Close the belt room on the left flank of a welding robot's forearm. The arc burns less than half a metre away, and the forearm goes into steel frames and knocks against them now and then.
- Forearm: a flat machined rim, about 460 mm long and 70 to 126 mm high, 5 mm wide, with a boss of 6 mm radius round each thread.
- Eight M4 threads in it, in mm forward and up from the wrist's axis: (−402, −15), (−330, −36), (−190, −5), (38, −28), (34, 25), (−110, 53), (−250, 68), (−392, 77).
- Inside: a belt from the wrist axis to a pulley at (−365, 46). Belt, pulleys and shaft ends stand up to 15 mm above the rim.
- Room: 25 mm above the rim.
- Screw heads must not catch on workpieces.
- 400 a year; removed to tension the belt.

Spatter and knocks rule out a thin plastic shell, and a pressing tool for a shape this long is hard to repay at 400 a year. I sand-cast it in A356, with one core for the hollow.

It rises 22 mm above the rim, within the 25 mm of room. With a wall of 4 mm the roof inside is at 18 mm, which clears the highest shaft end by 3 mm. A sand-cast roof can lie about 1 mm out, so in a cover 20 mm high, which leaves only 1 mm, the shaft might rub on it. The sides lean by 6° and the upper edge is rounded, so it draws from the sand and, except at the screws, slides off a frame rather than hooking on it.

Each screw has a boss inside, of 7.1 mm radius at the rim and 8.7 mm at the roof. Its head sits in a 10 mm recess whose floor is 3 mm above the rim. The screws are M4 × 10 with button heads, 7.6 mm wide and 2.2 mm high, which end 16.8 mm below the top. The boss leaves at least 2.4 mm of metal between the recess and the belt room.

On the outside all eight recesses break out through the leaning side, for the screws stand only 5.4 to 6 mm in from its foot. In 12 mm recesses with floors 8 mm above the rim, cap heads would lie as little as 0.6 mm inside that side, which a sand casting can use up. A frame's corner, or an edge that lies across a notch, could also drop into it and catch on the head. In the narrower, deeper recesses the button heads lie at least 1.2 mm inside the side, where a frame's straight edge can't reach them. At the foot of each notch the cutter leaves a lip at most 0.7 mm thick, which is filed off. A thin corner can still lodge in a notch, so the robot's paths must also keep corners off this edge.

Only the rim, recesses and holes are milled. The rim is cast with 2 mm of stock, so it lies flat on the forearm.

The model, in build123d:

```python
"""Left cover, where it sits on the forearm: x forward, y to the robot's left, z up.

The wrist's axis is at x = 710, z = 0. The rim lies at y = 72, and the cover rises from it toward +y.
"""

from collections import namedtuple
from math import asin, atan2, cos, pi, radians, sin, sqrt, tan
from build123d import *

X, Y, Z = Vector(1, 0, 0), Vector(0, 1, 0), Vector(0, 0, 1)
RIGHT, LEFT = -Y, Y
Side = namedtuple("Side", "height edge_width edge_height draft slope", defaults=(0, 0, 1.5, 0))
Cut = namedtuple("Cut", "kind up at d depth rise", defaults=(0, 0))
Belt = namedtuple("Belt", "driver driven length")
Bearing = namedtuple("Bearing", "bore outer width")
Stop = namedtuple("Stop", "pin depth sleeve height")


def facing(at, up):
    """The plane at a point that looks along `up`."""
    return Plane(at, x_dir=Y if abs(Vector(up).X) > 0.999 else X - Vector(up) * Vector(up).X, z_dir=up)


def spots(at, up, places):
    return [facing(at, up).from_local_coords(place) for place in places]


def polar(r, angle):
    return r * cos(radians(angle)), r * sin(radians(angle))


def circle_of(at, up, pcd, count, start=0):
    return spots(at, up, [polar(pcd / 2, start + 360 * k / count) for k in range(count)])


def grid_of(at, up, length, width):
    return spots(at, up, [(i * length / 2, j * width / 2) for i, j in ((-1, -1), (1, -1), (1, 1), (-1, 1))])


def comb_screws(at, reach):
    return [at + Vector(0, reach, side * COMB_PITCH / 2) for side in (-1, 1)]


def on_side(y, places):
    return [Vector(x, y, z) for x, z in places]


def corners(polygon, r=0, inset=0):
    """The chain of circles that rounds an anticlockwise polygon; a corner may name its own radius."""
    points, chain = [Vector(p[:2]) for p in polygon], []
    for corner, before, point, after in zip(polygon, points[-1:] + points, points, points[1:] + points[:1]):
        a, b = Z.cross(point - before).normalized(), Z.cross(after - point).normalized()
        signed = (corner[2] if len(corner) > 2 else r) * (1 if a.cross(b).Z > 0 else -1)
        centre = point + (a + b) * ((signed + inset) / (1 + a.dot(b)))
        chain.append((centre.X, centre.Y, signed))
    return chain


def stop_hole(at, up, stop, kind="ream"):
    return Cut(kind, up, [at], stop.pin - STOP_PRESS, stop.depth)


def belt_span(belt):
    """The centre distance at which a stock belt is taut."""
    free = belt.length - BELT_PITCH * (belt.driver + belt.driven) / 2
    return (free + sqrt(free**2 - 2 * (BELT_PITCH * (belt.driven - belt.driver) / pi) ** 2)) / 4


FOREARM_LENGTH = 710
STOCK = 3
LEAD_IN = 0.5
WINDOW_R = 4.5
LAND_R = 10.5
SEAT_PLAY = 0.01
PITCH = {3: 0.5, 4: 0.7, 5: 0.8, 6: 1, 8: 1.25, 10: 1.5, 12: 1.5, 16: 2, 20: 1.5, 25: 1.5, 32: 1.5}  # 12 and those from 20 up are fine threads
CLEARANCE = {3: 3.4, 4: 4.5, 5: 5.5, 6: 6.6, 8: 9, 10: 11}
CORD_GROOVE = (2.7, 1.6)
STOP_PRESS = 0.03
BELT_PITCH = 5
J4_STOP = Stop(8, 17, 12, 7)
ZERO_PIN, WRIST_ZERO_PIN = 6, 3  # an axis stands at zero when a gauge pin enters the reamed holes of both its links
BARREL_R = 88
J4_OUTPUT = 120
J4_CASE_PCD = 148
J4_OUT_PCD = 70
J4_OUT_X = 265
J4_TUBE_D = 54
J4_STOP_ANGLE = 75
J4_LUG_Y = -BARREL_R - 4
COMB_PITCH = 7
FORE_OUTLINE = corners([(298, -47, 18), (424, -46, 60), (474, -16, 70), (610, -14, 190), (704, -58, 60), (760, -44, 36), (764, 42, 44), (500, 76, 1500), (298, 88, 18)])
FORE_HALF = 72
FORE_DRAFT = {-1: 1.5, 1: 3.5}
BELT_FLOOR = 62
FORE_FLANGE_X = 262
FORE_ROOM_X = 284
SLOT_HALF = 42
COVER_SIDE = {-1: Side(26, 9, 12, 10), 1: Side(22, 7, 9, 6)}
COVER_WALL, COVER_STOCK, BOSS_R = 4, 2, 6
COVER_RECESS = {-1: (12, 8), 1: (10, 3)}  # width of the screw recesses, and height of their floors above the rim
COVER_SCREWS = {
    -1: [(305, -15), (369, -39), (496, -8), (628, -16), (743, -38), (748, 24), (631, 52), (506, 67), (380, 76), (305, 48)],
    1: [(308, -15), (380, -36), (520, -5), (748, -28), (744, 25), (600, 53), (460, 68), (318, 77)],
}
J5_AXIS = X * FOREARM_LENGTH
J5_BELT = Belt(18, 20, 690)
J6_BELT = Belt(14, 22, 825)
J5_MOTOR_Z = 44
J6_MOTOR_Z = 46
J5_MOTOR_AT = Vector(FOREARM_LENGTH - sqrt(belt_span(J5_BELT) ** 2 - J5_MOTOR_Z**2), -BELT_FLOOR, J5_MOTOR_Z)
J6_GEARBOX_AT = Vector(FOREARM_LENGTH - sqrt(belt_span(J6_BELT) ** 2 - J6_MOTOR_Z**2), BELT_FLOOR, J6_MOTOR_Z)
WRIST_PLATE = (86, 42)
WRIST_PLATE_HOLES = (70, 24)
WRIST_PLATE_SHIFT = 6
MOTOR_WINDOW = (58, 43)
TAKE_UP, J5_ZERO = 5, (36, -19)
J5_PLATE_AT, J6_PLATE_AT = J5_MOTOR_AT - X * WRIST_PLATE_SHIFT, J6_GEARBOX_AT + X * WRIST_PLATE_SHIFT
J5_OUTER = 79
J5_BODY = 62
J5_CASE_PCD = 71
J5_SEAT_Y = -63
J5_BEARING = Bearing(50, 65, 7)
GUARD_AT = X * 466
GUARD_UP = (X - Z).normalized()
GUARD_SCREWS = [(s, y) for s in (-43, 65) for y in (-33, 33)]
GUARD_FRAME = 12
FORE_COMB_X, FORE_COMB_REACH = 440, 30
FORE_CUTS = {
    "right land": Cut("flat", RIGHT, [Vector(534, -FORE_HALF, 17)], (476, 150), 0, STOCK),
    "right cover threads": Cut("tap", RIGHT, on_side(-FORE_HALF, COVER_SCREWS[-1]), 4, 10),
    "J5 face": Cut("round", RIGHT, [J5_AXIS + Y * J5_SEAT_Y], J5_OUTER + 2, 0, FORE_HALF + J5_SEAT_Y),
    "J5 plate land": Cut("window", RIGHT, [J5_PLATE_AT], (WRIST_PLATE[0] + TAKE_UP, WRIST_PLATE[1] + 2), 0, FORE_HALF - BELT_FLOOR),
    "J5 window": Cut("window", RIGHT, [J5_PLATE_AT], MOTOR_WINDOW, 22),
    "J6 tail window": Cut("window", RIGHT, [Vector(J6_GEARBOX_AT.X, -BELT_FLOOR, J6_MOTOR_Z)], (46, MOTOR_WINDOW[1]), 16, 2),
    "J5 plate threads": Cut("tap through", RIGHT, grid_of(J5_PLATE_AT, RIGHT, *WRIST_PLATE_HOLES), 4, 21),
    "J5 threads": Cut("tap through", RIGHT, circle_of(J5_AXIS + Y * J5_SEAT_Y, RIGHT, J5_CASE_PCD, 8, 22.5), 3, 9),
    "comb threads": Cut("tap through", X, comb_screws(X * FORE_COMB_X, FORE_COMB_REACH), 3, 10),
    "guard threads": Cut("tap through", GUARD_UP, spots(GUARD_AT, GUARD_UP, GUARD_SCREWS), 4, GUARD_FRAME),
    "left land": Cut("flat", LEFT, [Vector(534, FORE_HALF, 17)], (476, 150), 0, STOCK),
    "drain hole": Cut("drill", LEFT, [Vector(566, SLOT_HALF + 7, 12)], 5, 9),
    "left cover threads": Cut("tap", LEFT, on_side(FORE_HALF, COVER_SCREWS[1]), 4, 10),
    "bearing seat": Cut("seat", LEFT, [J5_AXIS + Y * 69], J5_BEARING.outer + 2 * SEAT_PLAY, 10),  # the ring slides in, and is bonded where the J5 reducer puts it
    "J5 seat": Cut("seat", RIGHT, [J5_AXIS + Y * J5_SEAT_Y], J5_BODY, 9),
    "J6 plate land": Cut("window", LEFT, [J6_PLATE_AT], (WRIST_PLATE[0] + TAKE_UP, WRIST_PLATE[1] + 2), 0, FORE_HALF - BELT_FLOOR),
    "J6 window": Cut("window", LEFT, [J6_PLATE_AT], MOTOR_WINDOW, 16),
    "J6 socket notch": Cut("window", LEFT, [J6_GEARBOX_AT - Z * 24], (24, 16), 16, STOCK),
    "J6 plate threads": Cut("tap through", LEFT, grid_of(J6_PLATE_AT, LEFT, *WRIST_PLATE_HOLES), 4, 12),
    "flange face": Cut("round", -X, [X * FORE_FLANGE_X], 2 * BARREL_R + 14, 0, 6),
    "J4 seat": Cut("seat", -X, [X * FORE_FLANGE_X], J4_OUTPUT, J4_OUT_X - FORE_FLANGE_X),
    "tube seat": Cut("seat", -X, [X * J4_OUT_X], J4_TUBE_D, FORE_ROOM_X + STOCK - J4_OUT_X + 1),
    "stop pin": stop_hole(circle_of(X * FORE_FLANGE_X, X, J4_CASE_PCD, 1, J4_STOP_ANGLE)[0], -X, J4_STOP),
    "J4 screw seats": Cut("round", X, [X * FORE_ROOM_X], J4_OUT_PCD + 12, 0, STOCK),
    "J4 zero hole": Cut("ream", RIGHT, [Vector(FORE_FLANGE_X + 6, J4_LUG_Y, 0)], ZERO_PIN, 6),
    "J5 zero hole": Cut("ream", LEFT, [J5_AXIS + on_side(69, [J5_ZERO])[0]], WRIST_ZERO_PIN, 11),
    "J4 screws": Cut("drill", -X, circle_of(X * J4_OUT_X, X, J4_OUT_PCD, 8, 22.5), 6.6, FORE_ROOM_X - J4_OUT_X + 1),
}


def outline(circles, inset=0, rounding=0):
    """Arcs and their common tangents, anticlockwise round a chain of circles."""
    full = [c if len(c) == 5 else (*c, 1, 0) for c in circles]
    chain = [(Vector(x + shift * rounding, y), r - inset - shrink * rounding) for x, y, r, shrink, shift in full]
    if len(chain) == 1:
        return Wire.make_circle(chain[0][1], Plane(chain[0][0]))
    headings = [atan2((b - a).Y, (b - a).X) + asin((ra - rb) / (b - a).length) for (a, ra), (b, rb) in zip(chain, chain[1:] + chain[:1])]
    arcs = []
    for k, (centre, r) in enumerate(chain):
        sweep = (headings[k] - headings[k - 1]) % (2 * pi) - (2 * pi if r < 0 else 0)
        arcs.append([centre + Vector(sin(a), -cos(a)) * r for a in (headings[k - 1] + sweep * f for f in (0, 0.5, 1))])
    return Wire([edge for arc, after in zip(arcs, arcs[1:] + arcs[:1]) for edge in (Edge.make_three_point_arc(*arc), Edge.make_line(arc[2], after[0]))])


def slab(circles, plane, above=None, below=None, inset=0):
    """A cast body: its outline lofted to both sides of a plane, with draft and rounded edges."""
    faces = []
    for way, side in ((1, above), (-1, below)):
        wires = [plane * outline(circles, inset)]
        if side:
            for angle in (0, 22.5, 45, 67.5, 90) if side.edge_width else (0,):
                height = side.height - side.edge_height * (1 - sin(radians(angle)))
                section = outline(circles, inset + height * tan(radians(side.draft)), side.edge_width * (1 - cos(radians(angle))))
                wires.append(plane * Pos(0, 0, way * height) * Rot(way * side.slope * height / side.height, 0, 0) * section)
            faces += Shell.make_loft(wires[:2], ruled=True).faces()
            if side.edge_width:
                faces += Shell.make_loft(wires[1:]).faces()
        faces.append(Face(wires[-1]))
    return Solid(Shell(faces)).fix()


def side_plane(y):
    """The x-z plane at y."""
    return Plane.XZ.offset(-y)


def outward(side, shape):
    """The sides of a slab that grows only to the robot's right (-1) or left (1)."""
    return (shape, None) if side < 0 else (None, shape)


def turned(profile, at=(0, 0, 0), up=Z):
    """A body of revolution from corners (radius, height, fillet)."""
    with BuildPart() as body:
        with BuildSketch(Plane.XZ) as section:
            Polygon(*[p[:2] for p in profile], align=None)
            for corner in (p for p in profile if len(p) > 2):
                fillet(section.vertices().sort_by_distance(corner[:2])[0], corner[2])
        revolve(axis=Axis.Z)
    return facing(at, up) * body.part.solid()


def boss(r, height, at, up, draft=2):
    """A drafted boss whose top, of radius r, lies at a point."""
    return Solid.make_cone(r + height * tan(radians(draft)), r, height, facing(at, up).offset(-height))


def tap_drill(d):
    return round(d - PITCH[d] + 0.01, 1)


def ream_drill(d):
    return round(d - 0.2, 1) if d < 13 else round(d) - 0.25


def drilled_depth(cut):
    return cut.depth + {"tap": 3 * PITCH.get(cut.d, 0), "tap through": 2 * PITCH.get(cut.d, 0), "ream": 2}.get(cut.kind, 0)


def cut_shape(cut):
    """What one machined feature takes away, below z = 0."""
    top = cut.rise + 0.5 * bool(cut.rise)
    if cut.kind in ("flat", "window", "keyway"):
        with BuildPart() as room:
            with BuildSketch(Plane.XY.offset(top)):
                if cut.kind == "keyway":
                    SlotOverall(*reversed(cut.d), rotation=90)
                else:
                    RectangleRounded(*cut.d, WINDOW_R if cut.kind == "window" else LAND_R)
            extrude(amount=-top - cut.depth)
        return room.part
    r, depth = cut.d / 2, drilled_depth(cut)
    if cut.kind == "groove":
        return turned([(r, 0), (r, -depth), (r + CORD_GROOVE[0], -depth), (r + CORD_GROOVE[0], 0)])
    if cut.kind == "seat":
        wall = [(r + LEAD_IN, 0), (r, -LEAD_IN), (r, -depth), (0, -depth)]
    elif cut.kind in ("tap", "ream"):
        core = tap_drill(cut.d) / 2 if cut.kind == "tap" else ream_drill(cut.d) / 2
        wall = [(r, top), (r, -cut.depth), (core, -cut.depth), (core, -depth), (0, -depth - core * tan(radians(20)))]
    else:
        wall = [(r, top), (r, -depth), (0, -depth - r * tan(radians({"drill": 20, "jig ream": 31}.get(cut.kind, 0))))]
    return turned([(0, top), *wall])


def machine(cuts):
    """Takes a table of machined features out of the part being built."""
    for cut in cuts.values():
        shape = cut_shape(cut)
        with Locations(*[facing(at, cut.up) for at in cut.at]):
            add(shape, mode=Mode.SUBTRACT)


def rim_inset(side):
    return FORE_HALF * tan(radians(FORE_DRAFT[side]))


def cover_casting(circles, inset, y, shape, screws, pads=()):
    """Skin and room of a shallow cover on the land at y, with stock on its rim and a boss at each screw."""
    side = 1 if y > 0 else -1
    parting, inset = side_plane(y - side * COVER_STOCK), inset - COVER_STOCK * tan(radians(shape.draft))
    outer = shape._replace(height=shape.height + COVER_STOCK)
    hollow = shape._replace(height=outer.height - COVER_WALL, edge_width=shape.edge_width - 3, edge_height=shape.edge_height - 3)
    with BuildPart() as room:
        add(slab(circles, parting, *(hollow, Side(10, draft=3))[::-side], inset + COVER_WALL))
        add([*pads, *(boss(BOSS_R, shape.height + 13, at, Y * -side, 5) for at in on_side(y - side * 13, screws))], mode=Mode.SUBTRACT)
    return slab(circles, parting, *outward(side, outer), inset), room.part


def cover_cuts(land, screws, recess):
    """The rim that lies on a machined land, and the screw recesses."""
    y, (width, seat) = land.at[0].Y, recess
    return {
        "rim": land._replace(up=-land.up),
        "screws": Cut("drill", -land.up, on_side(y, screws), CLEARANCE[4], seat + 1),
        "screw recesses": Cut("round", land.up, on_side(y + land.up.Y * seat, screws), width, 0, 20),
    }


FORE_COVER_CUTS = {side: cover_cuts(FORE_CUTS[land], COVER_SCREWS[side], COVER_RECESS[side]) for side, land in ((-1, "right land"), (1, "left land"))}


def forearm_cover_casting(side):
    return cover_casting(FORE_OUTLINE, rim_inset(side), side * FORE_HALF, COVER_SIDE[side], COVER_SCREWS[side])


def finished_cover(skin, room, cuts):
    with BuildPart() as cover:
        add(skin)
        add(room, mode=Mode.SUBTRACT)
        machine(cuts)
    return cover.part


result = finished_cover(*forearm_cover_casting(1), FORE_COVER_CUTS[1])
```
